Two microswitches tell a robot where its arm's lift begins and ends, and this part holds them. It stands on the top of a steel channel, to which it may be joined for good. From the point on that top below the striker, an 8 mm pin travels between 38.7 and 61.3 mm up and ends 1.3 mm short of the switches' mounting plane. Each switch takes two M3 screws. For the upper switch they lie 85.5 mm up and 2.1 mm to the rear, and 75.2 mm up and 20.1 mm to the front; for the lower, 14.5 mm up and 2.1 mm to the front, and 24.8 mm up and 20.1 mm to the rear. The rollers must be set within half a millimetre at assembly. Behind is a thin shell, 27 mm to the rear up to a height of 65 mm, then curving forward at 59 mm radius. 300 a year.

The switches weigh a few grams and feel only a roller's push, so a flat piece of 2.66 mm mild steel is stiff enough. It is laser-cut, welded to the channel by its lower edge and painted along with it; no fold is needed.

Setting is done in the holes. Each is a slot 3.4 mm wide and 3 mm longer than that, upright like the pin's travel, so a switch can be moved 1.5 mm up or down and then clamped.

The plate is 49 mm wide, which leaves 4.5 mm from the outermost screw's centre to the edge, and 93.5 mm high. That keeps it 2.6 mm clear of the shell's straight part. A square upper rear corner would run about 4 mm into the curve, so I cut it away on a slant from half height, ending 8 mm behind the pin's line.

CAD program (build123d, mm):

```python
"""Switch plate, drawn lying flat: from the point on the channel's top below the striker, X runs to the rear and Y up; the switches lie on the face z = 0."""

from math import radians, tan
from build123d import *

SHEET_T = 2.66
CLEAR = {3: 3.4, 4: 4.5, 5: 5.5, 6: 6.6, 8: 9}  # clearance holes for metric screws
SETTING = 3  # a slot that sets a switch is so much longer than wide
SWITCH_HOLES = ((-11.1, -5.15), (11.1, 5.15))
SWITCH_T = 10.3
SWITCH_REACH = 17
ROLLER_X = SWITCH_HOLES[1][0] - 20.1  # the roller stands 20.1 from the hole at its lever's hinge, toward the tabs
SWITCH_PRESS = 1.9
SHOULDER_Y, SHOULDER_Z = 120, 1108
LIFT_RANGE = 20
LEVER_L = 64
LIFT_Y = SHOULDER_Y + LEVER_L
LIFT_SUPPORT_Z = 1058
LIFT_SWITCH_X = -117
LIFT_STROKE = 2 * LEVER_L * tan(radians(LIFT_RANGE / 2))
TRUNNION_Z = SHOULDER_Z + LIFT_STROKE / 2
TRUNNION_PIN_D = 8
CUT = Mode.SUBTRACT


def outline(corners, plane=Plane.XY):
    """A sketch through corners (a, b) or (a, b, radius)."""
    area = sum(p[0] * q[1] - p[1] * q[0] for p, q in zip(corners, [*corners[1:], corners[0]]))
    with BuildSketch(plane) as sketch:
        Polygon(*[c[:2] for c in (corners if area > 0 else corners[::-1])], align=None)
        for a, b, radius in (c for c in corners if len(c) > 2):
            fillet(sketch.vertices().sort_by_distance((a, b, 0))[0], radius)
    return sketch.sketch


def setting_slots(points, d, turn, plane=Plane.XY):
    """A sketch of equal slots for screws that set something."""
    with BuildSketch(plane) as sketch:
        with Locations(*points):
            SlotCenterToCenter(SETTING, d, rotation=turn)
    return sketch.sketch


def along(point, direction, x_dir=None):
    """A place whose z points that way."""
    return Plane(point, x_dir=x_dir, z_dir=direction).location


def holes_of(frame, points):
    return [tuple((frame * Pos(x, y)).position)[:2] for x, y in points]


SWITCH_PLATE_AT = along((LIFT_SWITCH_X, LIFT_Y, LIFT_SUPPORT_Z), (1, 0, 0), (0, 1, 0))
LIFT_SWITCHES = [along((LIFT_SWITCH_X - SWITCH_T, LIFT_Y, z + side * (TRUNNION_PIN_D / 2 + SWITCH_REACH - SWITCH_PRESS)), (1, 0, 0), (0, -side, 0)) * Pos(-ROLLER_X, 0)
                 for z, side in ((TRUNNION_Z, 1), (TRUNNION_Z - LIFT_STROKE, -1))]  # both rollers stand in the striker pin's way
LIFT_SWITCH_HOLES = [hole for place in LIFT_SWITCHES for hole in holes_of(SWITCH_PLATE_AT.inverse() * place, SWITCH_HOLES)]

half, top = max(y for y, _ in LIFT_SWITCH_HOLES) + 4.5, max(z for _, z in LIFT_SWITCH_HOLES) + 8
with BuildPart() as plate:
    extrude(outline([(-half, 0), (half, 0), (half, top / 2, 3), (8, top, 3), (-half, top, 3)]), SHEET_T)  # cut back under the shell's curve
    extrude(setting_slots(LIFT_SWITCH_HOLES, CLEAR[3], 90), SHEET_T, mode=CUT)

result = plate.part
```
